The piece closes the rear of a frameless motor in a robot's elbow, holds the rotor's rear bearing, and carries the brake and a heat-conducting block. Datum: the motor can's rear face, z away from the motor.

- Can: 82 mm across, register bore 70.5 mm, 4 mm deep; four M3 threads on a 76 mm circle at 45°.
- Bearing 30 x 42 x 7 mm, inner face at z = −6, free to slide, true to the register. Behind it a wave spring, 41.6 x 35 mm, 2 mm high when fitted, pushes with 75 N.
- End winding: 54 mm inside, reaches z = −5.
- Brake at z = 4: three M3 on a 64 mm circle at 90°, 210° and 330°.
- Heat block at z = 4: two M3 at x = ±8, y = −42.5.
- The finished motor is pushed through a 93 mm bore.

Needed: 400 a year.

The heat block sets the outside. Its threads lie 43.2 mm from the axis, beyond the can's 41 mm radius, so a shield as wide as the can would miss them. At 92.5 mm across it carries them and still passes the 93 mm bore.

I turn it from 6061-T6 bar, with the spigot and the bearing seat in one chucking so that the bearing runs true to the can. The spigot is 3 mm long and 0.02 mm tight in the register, so it can't shift.

The bearing hub is 46 mm across and reaches 6 mm into the motor, with 4 mm of air to the end winding all round. The seat is 42.01 mm, so the bearing slides. It is 9 mm deep for bearing and spring, and ends in a 1 mm lip that the spring pushes against.

The plate is 4 mm thick. Behind the brake's threads the spigot makes it 7 mm.

CAD program (CadQuery, mm):

```python
"""Medium end shield. The can's rear face, the brief's datum, lies at z = 39 here; z points the same way."""

import cadquery as cq

CLEAR = {3: 3.4, 4: 4.5, 5: 5.5, 6: 6.6, 8: 9, 10: 11, 12: 14}
FLOAT = 0.01  # of the rear rotor bearing in its seat, H6
SHIELD_GRIP = 0.02  # of an end shield in its register, H6/n5 and both gauged, so never loose; its screws hold it
EDGE = 0.5  # lead-in chamfer, and the break on edges that a hand meets
CAN_WALL = 6
BEARING_W = 7
SHIELD_T = 4
SHIELD_SPIGOT = 3
SHIELD_STEP = 0.5  # its register is so much wider than the stator, and stays free of glue
SHIELD_HUB = 10
HEAT_BLOCK_Y = -42.5
HEAT_SPOTS = [(side * 8, HEAT_BLOCK_Y) for side in (1, -1)]

journal = 30
bearing_d = 42
brake_pcd = 64
spring_fitted = 2
seat_bore = 93  # the housing's bulkhead
stator_d = 70
can_end = 39

back = can_end + SHIELD_T
bearing_z = back - SHIELD_HUB
spigot_z = can_end - SHIELD_SPIGOT
register_d = stator_d + SHIELD_STEP
outside = seat_bore - 0.5  # wider than its can, as a seat for the heat block


def disc(d, z0, z1):
    return cq.Workplane("XY", origin=(0, 0, z0)).circle(d / 2).extrude(z1 - z0)


hub = disc(bearing_d + 4, bearing_z, spigot_z).edges("<Z").chamfer(EDGE)
spigot = disc(register_d + SHIELD_GRIP, spigot_z, can_end).edges("<Z").chamfer(EDGE)
plate = disc(outside, can_end, back).edges("<Z or >Z").chamfer(EDGE)

# Bearing seat with room for the wave spring, and the shaft's way through
shield = (
    hub.union(spigot).union(plate)
    .faces("<Z").workplane()
    .cboreHole(journal + 4, bearing_d + FLOAT, BEARING_W + spring_fitted)
)
shield = shield.edges(cq.selectors.RadiusNthSelector(0)).chamfer(0.3)
shield = shield.faces("<Z").edges(cq.selectors.RadiusNthSelector(0)).chamfer(0.3)

# Shield screws, then the threads for the brake and the heat block
shield = (
    shield.faces(">Z").workplane()
    .polarArray((stator_d + CAN_WALL) / 2, 45, 360, 4).hole(CLEAR[3])
    .faces(">Z").workplane()
    .polarArray(brake_pcd / 2, 90, 360, 3).hole(3)
    .faces(">Z").workplane()
    .pushPoints(HEAT_SPOTS).hole(3)
)

result = shield
```
